This is the left rear corner bumper of a driverless pallet truck that travels at up to 6 km/h among racks and walls; it shields a steered drive wheel and carries safety sensors, and 120 are needed a year. Taking the floor, the truck's middle plane and the flat face of the scanner's carrier as datums, the carrier lies against the bumper's inside and is held by two M6 bolts 200 mm from the middle, 110 and 212 high, while the space within 120 of the middle stays open for the scanner. The bumper is fixed to a side wall whose outer face is 382.4 from the middle and starts 102 ahead of the carrier's face, it takes a contact-edge rail by M5 screws 126 and 246 ahead and 48 high on a flat no more than 400 from the middle, and it must clear a wheel unit that sweeps a 130 radius about a point 181 ahead and 228 out.

A corner that meets racks should be stiff and have no edge to catch on. I cut one strip of 12.7 mm S235, 226 mm high, by laser and roll it round the corner at 101.6 mm inside radius. A welded corner would put the seam where the knocks land.

The strip stands 32 mm off the floor. Along the side it lies flat on the side wall and is welded there. Its inner face clears the sweep of the wheel unit by 24 mm. Across the back it ends 184 mm from the middle, which leaves the scanner's opening free and still gives the carrier a 31 mm lap when the carrier reaches out to 215.

The two M6 bolts pass through 6.6 mm holes from outside, so the scanner comes off without reaching into the wheel bay. The plate is thick enough to take the rail's M5 threads directly.

The part in build123d (millimetres):

```python
"""Skirt left. x runs forward from a plane 896.3 ahead of the carrier's face, which so lies at x = -896.3;
y runs to the left from the truck's middle plane, z up from the floor. Drawn on the right, then mirrored."""

import math
from build123d import *

T8 = 7.94
T13 = 12.7
CLEAR = {3: 3.4, 4: 4.5, 5: 5.5, 6: 6.6, 8: 9.0, 10: 11.0, 12: 13.5}
SIDES = (-1, 1)
SILL = 32
BAY_Y = 374.5
PLATE_Y = BAY_Y + T8
SKIRT_TOP, SKIRT_FRONT, SKIRT_REAR, SKIRT_END, SKIRT_R = 258, -620, -909, 184, 101.6
SKIRT_Y = PLATE_Y + T13
EDGE_Z = 48
EDGE_SCREWS_X = (-770, -650, -480, -170)
SCANNER_BOLTS = [(s * 200, z) for s in SIDES for z in (110, 212)]
ADD = Mode.ADD
CUT = Mode.SUBTRACT


def outline(corners, plane=Plane.XY):
    """A sketch from corners (u, v) or (u, v, radius)."""
    points, stations = [Vector(c[0], c[1]) for c in corners], []
    for k, (corner, p) in enumerate(zip(corners, points)):
        if len(corner) < 3 or not corner[2]:
            stations.append((p, None, p))
            continue
        a, b = (points[k - 1] - p).normalized(), (points[(k + 1) % len(points)] - p).normalized()
        half, r = math.acos(a.dot(b)) / 2, corner[2]
        stations.append((p + a * (r / math.tan(half)), p + (a + b).normalized() * (r / math.sin(half) - r), p + b * (r / math.tan(half))))
    edges = []
    for (start, middle, end), (following, _, _) in zip(stations, stations[1:] + stations[:1]):
        if middle is not None:
            edges.append(Edge.make_three_point_arc(start, middle, end))
        if (following - end).length > 1e-6:
            edges.append(Edge.make_line(end, following))
    return plane * Face(Wire(edges))


def inset(corners, t, closed=True):
    """The corners moved t to the left of their run (inward, if they go anticlockwise), radii following."""
    points, out = [Vector(c[0], c[1]) for c in corners], []
    for k, (corner, p) in enumerate(zip(corners, points)):
        a, b = (p - points[k - 1]).normalized(), (points[(k + 1) % len(points)] - p).normalized()
        if not closed:
            a, b = (b, b) if k == 0 else (a, a) if k == len(points) - 1 else (a, b)
        q = p + Vector(-a.Y - b.Y, a.X + b.X) * (t / (1 + a.dot(b)))
        out.append((q.X, q.Y, *([corner[2] - t * math.copysign(1, a.cross(b).Z)] if len(corner) > 2 else [])))
    return out


def folded(line, t):
    """The section of a bent sheet: line is its right-hand skin, with that skin's radii."""
    return line + inset(line, t, closed=False)[::-1]


def prism(corners, z0, z1, plane=Plane.XY, mode=ADD):
    extrude(outline(corners, plane.offset(z0)), z1 - z0, dir=plane.z_dir, mode=mode)


def disc(d, z0, z1, at=((0, 0),), plane=Plane.XY, mode=ADD):
    extrude([plane.offset(z0) * Pos(*p) * Face(Wire.make_circle(d / 2)) for p in at], z1 - z0, dir=plane.z_dir, mode=mode)


def hole(d, z0, z1, at=((0, 0),), plane=Plane.XY):
    disc(d, z0, z1, at, plane, CUT)


side = 1

with BuildPart() as part:
    prism(folded([(SKIRT_REAR, -SKIRT_END), (SKIRT_REAR, -SKIRT_Y, SKIRT_R + T13), (SKIRT_FRONT, -SKIRT_Y)], T13), SILL, SKIRT_TOP)
    hole(CLEAR[6], SKIRT_REAR, SKIRT_REAR + T13, SCANNER_BOLTS[:2], Plane.YZ)
    hole(5, PLATE_Y, SKIRT_Y, [(x, EDGE_Z) for x in EDGE_SCREWS_X[:2]], Plane.XZ)
    if side > 0:
        mirror(about=Plane.XZ, mode=Mode.REPLACE)

result = part.part
```
